Inside the carriage of a linear axis, a plastic cover strip runs through an aluminium tunnel and would rub on its roof. This loose piece keeps them apart. Heights are from the machine's bed.

- Strip: top at 47.55 mm, sliding at up to 250 mm/s without grease.
- Tunnel: roof at 48 mm, with a central channel in it, 14.4 mm wide and up to 49.55 high.
- End caps close the channel, 152 mm apart, and are fitted last. The piece is pushed in from one end with the strip already in place.
- Rollers 71 mm each side of the middle leave a gap 15 mm wide under the channel, free above 47.25.
- The aluminium grows 23 ppm/K; surroundings 0 to 80 °C.
- 1000 a year.

Acetal slides well on plastic without grease and comes as strip, so the bar is sawn to length and needs no tooling.

It is 2 mm thick and fills the channel's height. Its underside stands 0.45 mm below the tunnel roof, so the strip meets the bar first. At 14 mm wide it has 0.4 mm of play in the channel and fits the 15 mm gap between the rollers' treads, 0.3 mm above their middles.

Acetal grows about 110 ppm/K. Over 150 mm, from 20 to 80 °C, that is 0.8 mm more than the aluminium. The bar is 150.5 mm long, which leaves 1.5 mm between the caps, so it can't jam and bow. The caps alone hold it in.

Both ends are bevelled by 30° on the underside, so the bar rides up onto the strip as it is pushed in.

The part in FreeCAD (millimetres):

```python
"""Glide bar, drawn about its own middle, which lies 48.55 mm above the machine's bed. Its ends are bevelled to ride up onto the strip; the end caps keep it in."""

import math

import FreeCAD as App
import Part
from FreeCAD import Vector

CARRIAGE_L = 160
CAP_T = 4
PLATE_L = CARRIAGE_L - 2 * CAP_T
TUNNEL_R = 0.4
GLIDE_W = 14
GLIDE_T = 2
GLIDE_BEVEL = 30
GLIDE_END_PLAY = 1.5  # room for the bar to grow between the end caps
GLIDE_L = PLATE_L - GLIDE_END_PLAY

# side profile, with the long side on top
top_x = GLIDE_L / 2
bottom_x = top_x - GLIDE_T * math.tan(math.radians(GLIDE_BEVEL))
profile = Part.makePolygon([
    Vector(-bottom_x, -GLIDE_W / 2, -GLIDE_T / 2),
    Vector(bottom_x, -GLIDE_W / 2, -GLIDE_T / 2),
    Vector(top_x, -GLIDE_W / 2, GLIDE_T / 2),
    Vector(-top_x, -GLIDE_W / 2, GLIDE_T / 2),
    Vector(-bottom_x, -GLIDE_W / 2, -GLIDE_T / 2),
])
bar = Part.Face(profile).extrude(Vector(0, GLIDE_W, 0))

# round the four edges that run the length of the bar
long_edges = [e for e in bar.Edges if e.Length > GLIDE_L / 2]
bar = bar.makeFillet(TUNNEL_R, long_edges)

result = bar
Part.show(result)
```
